Part of a timer's dial: it carries 48 sliding segments round once a day and lets a hand turn the dial ahead. Heights are from its top face, where the segments land.

1. Segments: legs 1.0 mm wide, radius 16.2 to 18.4, sliding 2.5 mm. Each has a sprung finger outside, with its bump at radius 19.6, at height -5.35 pushed in and -2.85 lifted. It must click between the two.
2. Drive wheel: sleeve 10.6 mm across up to -0.1, with a shoulder at -2.7. Three pawls at 120 degrees, between -5.0 and -2.7, reach out to radius 14.4 and push clockwise with 0.06 N m.
3. Hour ring: three 2 mm pegs at radius 11.5, to be headed 3.6 mm across and 0.9 mm deep, above the pawls.
4. A switch lever passes below, up to -5.5.
5. Hand setting in steps of 20 minutes or less.

Yearly need: 200,000.

Segments slide in it and pawls click in it, so it is acetal, injection moulded. The slots are 1.2 x 2.5 mm at the top and taper slightly downward. At their inner ends about 0.9 mm of wall is left between neighbours.

The click comes from a ridge round the rim, 0.35 mm high and centred at height -4.1, midway between the bump's two places. With 0.1 mm of air at the plain rim, it bends a finger by 0.25 mm. The mould parts on the ridge, so it needs no slides.

Inside is a ratchet of 96 teeth, 0.5 mm deep: 3.75 degrees, or 15 minutes, a click. As 96 divides by three, all three pawls drop in together and share the load.

The web over the pawls is 1.5 mm thick, which leaves 0.3 mm between the pegs' heads and the pawls. A short hub runs on the sleeve with 0.1 mm of air all round and ends 0.1 mm above its shoulder. Pressed down onto it, the carrier still keeps the heads 0.2 mm off the pawls.

The part in FreeCAD (millimetres):

```python
"""Segment carrier. z = 0 lies 1.8 mm below the top face, from which the brief's heights are taken."""

import FreeCAD as App
import Part
from FreeCAD import Vector
from math import cos, radians, sin, tan

RIB_DRAFT = 0.6
SEGMENTS = 48
RING_PEGS = 3
RING_PEG_R = 11.5
RING_PEG_D = 2
CARRIER_R, CARRIER_TOP, CARRIER_WEB, CARRIER_UNDER = 19.5, 1.8, 0.3, -3.2
LEG_IN = 16.2
LEG_OUT = 18.4
LEG_THICK = 1
RIDGE_R = 19.85
RIDGE_Z = -2.3
RATCHET_TEETH, RATCHET_TIP, RATCHET_ROOT = 96, 13.9, 14.4
PAWL_TOP = -0.9
SLEEVE_D = 10.6

ORIGIN, X_AXIS, Z_AXIS = Vector(0, 0, 0), Vector(1, 0, 0), Vector(0, 0, 1)


def polar(r, angle):
    return r * cos(radians(angle)), r * sin(radians(angle))


def prism(points, height):
    face = Part.Face(Part.makePolygon(points + points[:1]))
    return face.extrude(Vector(0, 0, height))


def polar_array(shape, count):
    return [shape.rotated(ORIGIN, Z_AXIS, k * 360 / count) for k in range(count)]


bore, hub = SLEEVE_D / 2 + 0.1, PAWL_TOP + 0.1
profile = [Vector(r, 0, z) for r, z in [
    (bore, CARRIER_TOP), (bore, hub), (bore + 1.3, hub), (bore + 1.3, CARRIER_WEB), (RATCHET_TIP - 1, CARRIER_WEB),
    (RATCHET_TIP - 1, CARRIER_UNDER), (CARRIER_R, CARRIER_UNDER), (RIDGE_R, RIDGE_Z - 0.45), (RIDGE_R, RIDGE_Z + 0.45),
    (CARRIER_R, RIDGE_Z + 0.9), (CARRIER_R - 0.05, CARRIER_TOP),
]]
carrier = Part.Face(Part.makePolygon(profile + profile[:1])).revolve(ORIGIN, Z_AXIS, 360)

ratchet = prism(
    [Vector(*polar(r, k * 360 / RATCHET_TEETH), CARRIER_UNDER)
     for k in range(RATCHET_TEETH) for r in (RATCHET_TIP, RATCHET_ROOT)],
    CARRIER_WEB - CARRIER_UNDER,
)
ratchet = ratchet.cut(Part.makeCylinder(bore + 1.4, CARRIER_WEB - CARRIER_UNDER, Vector(0, 0, CARRIER_UNDER)))

# The wedge tapers along its y axis, which is then stood up along z
length, width = (LEG_OUT - LEG_IN + 0.3) / 2, (LEG_THICK + 0.2) / 2
draft = (CARRIER_TOP - CARRIER_UNDER) * tan(radians(RIB_DRAFT))
slot = Part.makeWedge(
    -length + draft, CARRIER_UNDER, -width + draft, -width, -length,
    length - draft, CARRIER_TOP, width - draft, width, length,
)
slot = slot.rotated(ORIGIN, X_AXIS, 90).translated(Vector((LEG_IN + LEG_OUT) / 2 - 0.08, 0, 0))
slots = polar_array(slot, SEGMENTS)

peg = Part.makeCylinder((RING_PEG_D + 0.12) / 2, CARRIER_TOP - CARRIER_WEB, Vector(RING_PEG_R, 0, CARRIER_WEB))
pegs = polar_array(peg, RING_PEGS)

result = carrier.cut(ratchet).cut(slots).cut(pegs).removeSplitter()
Part.show(result)
```
